The cable leaves a small two-part plastic housing through a round hole, half in each part. Something soft must grip the cable there, so that tugs do not reach the terminal screws.

Distances are inward from the housing's end face:

- The hole is 4.0 mm in diameter once the parts are screwed together.
- A groove 5.6 mm in diameter lies in it, from 4.2 to 5.4 mm.
- The cable is flat, 1.4 x 2.4 mm, with its wide side parallel to the housing's joint.
- Nothing should stand out of the end face.

The piece is threaded onto the cable and laid in one half before the other closes. It sees air at up to 100 °C. Volume: 5,000 a year.

Closing the housing can do the gripping if the grommet starts slightly too large outside and too small inside. Silicone keeps its spring at 100 °C and is compression moulded, parted at the face of the flange.

The body is 4.2 mm in diameter for the 4.0 mm hole, and the bore is a 2.2 x 1.2 mm slot for the 2.4 x 1.4 mm cable. Over the cable's flat side the wall goes from 1.5 to 1.3 mm, a 13% squeeze; at its edges from 1.0 to 0.8 mm, 20%. The slot also keeps the cable from twisting.

A flange 5.4 mm across and 1.0 mm thick sits in the groove with 0.1 mm of play all round and takes the pull. The total length of 4.3 mm ends 1.0 mm inside the end face until the housing closes. Silicone keeps its volume: the squeeze takes the body's section round the cable from 11.5 to 9.6 mm², so the 3.2 mm that lies in the hole grows to 3.8 mm and ends about 0.4 mm inside. A total length of 5.0 mm also starts inside the end face, but its 3.9 mm in the hole would grow to about 4.7 mm, where there is 4.2 mm, and could stand up to 0.5 mm out.

The part in CadQuery (millimetres):

```python
"""Grommet.

Z = 0 is the flange's inner face, 5.3 mm inward from the housing's end face;
+Z runs out towards that face. The bore's long side, along Y, lies parallel to the joint.
"""

import cadquery as cq

GROOVE_D = 5.6
GROOVE_L = 1.2
# The length leaves room in the hole for the squeezed silicone to grow
GROMMET_D, GROMMET_BORE, GROMMET_L, GROMMET_PLAY = 4.2, (2.2, 1.2), 4.3, 0.1

flange = (
    cq.Workplane("XY")
    .circle(GROOVE_D / 2 - GROMMET_PLAY)
    .extrude(GROOVE_L - 2 * GROMMET_PLAY)
)
body = cq.Workplane("XY").circle(GROMMET_D / 2).extrude(GROMMET_L)
bore = cq.Workplane("XY").slot2D(*GROMMET_BORE, angle=90).extrude(GROMMET_L)

result = flange.union(body).cut(bore)
```
